- Cross wall inside a welded box girder of a rail cart. It keeps the box square and carries load from the inner web to the outer one.
- The webs' inner faces are 210 mm apart. The top flange's underside is 438 mm above the bottom flange's upper face.
- The top flange's two long weld seams run unbroken inside the box, through the upper corners. The bottom flange's seams lie outside, on its underside.
- Only some of the cells have drain holes in the bottom flange; water from the others must get there.
- A cross beam brings up to 95 kN to the inner web at proof load; about half must reach the outer web.
- Air must be able to pass from cell to cell.
- The bottom flange goes on last, when nobody can reach inside.
- 1,600 a year.

With the outline given by the box, what remains is thickness, corners and the air hole. I laser cut it from 12 mm S235, 210 x 438 mm.

About 48 kN crosses from web to web. The weakest upright section runs through the hole: (438 - 80) x 12 = 4,296 mm², so the shear is 11 MPa.

An 80 mm hole in the centre joins the cells. All four corners are cut off by 20 mm: the top flange's seams pass the upper cuts without a stop, and water runs through the lower ones to the next drain hole. The plate is symmetrical and fits either way round. It is welded to both webs and the top flange before the box is closed; the bottom edge only stands against its flange.

The model, in OpenSCAD:

```openscad
// Diaphragm.

$fn = 96;

CLEARANCE = 50;
RAIL_Z = 20;  // the rail heads lie this far above the tips of the wheel flanges
DECK_H = RAIL_Z + 550;
THIN_PLATE = 12;
THICK_PLATE = 20;
UNDER = DECK_H - THIN_PLATE;  // the deck's underside
GIRDER_W = 250;
BOX_IN = GIRDER_W - 2 * THICK_PLATE;  // between the webs
BELLY = RAIL_Z + CLEARANCE;
SOLE = BELLY + 30;  // top of the bottom flange
SNIPE = 20;
VENT_D = 80;

high = UNDER - THICK_PLATE - SOLE;

// the top flange's seams pass the upper cuts, water the lower ones
module outline() {
    x = BOX_IN / 2;
    polygon([
        [-x + SNIPE, 0], [x - SNIPE, 0],
        [x, SNIPE], [x, high - SNIPE],
        [x - SNIPE, high], [-x + SNIPE, high],
        [-x, high - SNIPE], [-x, SNIPE]
    ]);
}

linear_extrude(height = THIN_PLATE)
    difference() {
        outline();
        translate([0, high / 2])
            circle(d = VENT_D);
    }
```
